- This plate and its mirror image lie face to face and make the moving jaw of crimping pliers.
- Datum: jaw pivot, x toward the handles, y away from the fixed jaw, z = 0 at the shared face.
- Pins: 7 mm at (0, 0), 6 mm at (30.5, 31).
- Frame plates stand at z = ±2.6 round the pivot.
- Die: 5.16 mm tongue centred on z = 0, between x = -48 and -19; shoulders bear on the plate edges at y = 7.5; M4 screw at (-33.5, 13), head on this plate, thread in the other.
- Opening must end at 21°, on a 5.5 mm post at (5.5, -13.5).
- A horn on the link needs a stop at x = 38, near y = 29.
- The link's eye comes in to x = 33 between y = 9 and 22.
- Load on the pair: 192 Nm at the pivot, from 4 kN at x = -48.4; up to 9.1 kN on the jaw pin.
- 50,000 a year, 40,000 crimps each.

Two demands conflict: the jaw must fit between frame plates 5.2 mm apart, yet hold a 5.16 mm tongue. So the 2.5 mm sheet lies flat on its twin at the pivot and steps outward by 2.6 mm toward the nose, starting at x = -9.3. The slope is 27°, with inside radii of 5 mm, twice the thickness, so that the strip bends without cracking.

The step is bent sideways under load and is the most stressed place. The throat's edge therefore runs straight across it, between radii of 3 and 6 mm, so that no notch falls in the lower bend. I estimate 940 MPa, which calls for 42CrMo4 at about 50 HRC and an endurance test.

A progressive die blanks and bends it; bores and die seat are ground after hardening. Two 3.5 mm holes take spring pins that tie the pair. A spur near the pivot meets the post at 21°. The die screw gets a 4.3 mm clearance hole.

The model, in CadQuery:

```python
"""Far jaw plate."""

from math import asin, atan2, cos, degrees, dist, radians, sin, tan
import cadquery as cq


def polar(centre, radius, angle):
    return centre[0] + radius * cos(radians(angle)), centre[1] + radius * sin(radians(angle))


def heading(start, end):
    return degrees(atan2(end[1] - start[1], end[0] - start[0]))


T = 2.5
GAP = 5.2  # between the frame plates, and between the handle plates
FACE = GAP / 2 + T
STEP_X, STEP_ANGLE, STEP_R = -9.3, 27, 2 * T  # the step in the jaw plates, as steep as the strip bends
A = (0, 0)  # frame to jaw
B = (30.5, 31)  # jaw to handle
MAIN_D, TOGGLE_D = 7, 6
JAW_OPEN = 21  # degrees from shut to fully open
SEAT_Y, JAW_NOSE, NOSE_ROUND = 7.5, -50, 1.5
DIE_SCREW = (-33.5, 13)
DIE_SCREW_HOLE = 4.3
TIE_D = 3.5
SPACER_D = 5.5
STOP_RIVET = (5.5, -13.5)
JAW_PINS = [(0, 24.5), (18.5, 17)]
JAW_FRONT = [(-37.5, 23, 5), (JAW_NOSE, 14.7, 2.5), (JAW_NOSE, SEAT_Y, NOSE_ROUND)]
EYE_R = 9.2
THROAT_TOP, THROAT_FOOT = (-13.5, SEAT_Y, 3), (-EYE_R, 3, 6)  # between them the throat runs straight, so that no notch lies in the step's lower bend
JAW_TAIL_X = 38
SPUR_ANGLE = heading(A, STOP_RIVET) + degrees(asin(SPACER_D / 2 / dist(A, STOP_RIVET))) + JAW_OPEN  # the spur ends the opening
JAW_BACK = [THROAT_FOOT,
            (-EYE_R, -EYE_R, 9), (2.5, -EYE_R, 4), (*polar(A, 10, SPUR_ANGLE), 1.5), (*polar(A, 18.5, SPUR_ANGLE), 2),
            (19, 1.2, 10), (32.8, 14.2, 2.5),
            (32.8, 22, 5), (JAW_TAIL_X, 26.5, 6), (JAW_TAIL_X, 40.2, 7.3)]


def outline(corners):
    points = [corner[:2] for corner in corners]
    sketch = cq.Sketch().polygon([*points, points[0]])
    for x, y, radius in (corner for corner in corners if len(corner) == 3):
        sketch = sketch.vertices(cq.selectors.NearestToPointSelector((x, y, 0))).fillet(radius).reset()
    return sketch


side = -1

rise, reach = GAP / 2, 60
run = rise / tan(radians(STEP_ANGLE))
inner = STEP_X - STEP_R * tan(radians(STEP_ANGLE / 2))
outer = STEP_X - (STEP_R + T) * tan(radians(STEP_ANGLE / 2))
strip = [(reach, 0), (outer, 0, STEP_R + T), (outer - run, rise, STEP_R), (-reach, rise),
         (-reach, rise + T), (inner - run, rise + T, STEP_R + T), (inner, T, STEP_R), (reach, T)]
holes = [(A, MAIN_D), (B, TOGGLE_D), (DIE_SCREW, DIE_SCREW_HOLE), *((pin, TIE_D) for pin in JAW_PINS)]

part = (
    cq.Workplane("XZ")
    .placeSketch(outline([(x, side * z, *radius) for x, z, *radius in strip]))
    .extrude(reach, both=True)
)

sections = []
for z in (0, FACE):
    lean = (z - FACE / 2) * tan(radians(STEP_ANGLE))
    section = outline([*JAW_FRONT, (THROAT_TOP[0] + lean, *THROAT_TOP[1:]), *JAW_BACK])
    sections.append(section.moved(cq.Location(cq.Vector(0, 0, side * z))))
part = part.intersect(cq.Workplane("XY").placeSketch(*sections).loft(ruled=True))

for place, diameter in holes:
    part = part.cut(cq.Workplane("XY").moveTo(*place).circle(diameter / 2).extrude(reach, both=True))

result = part
```
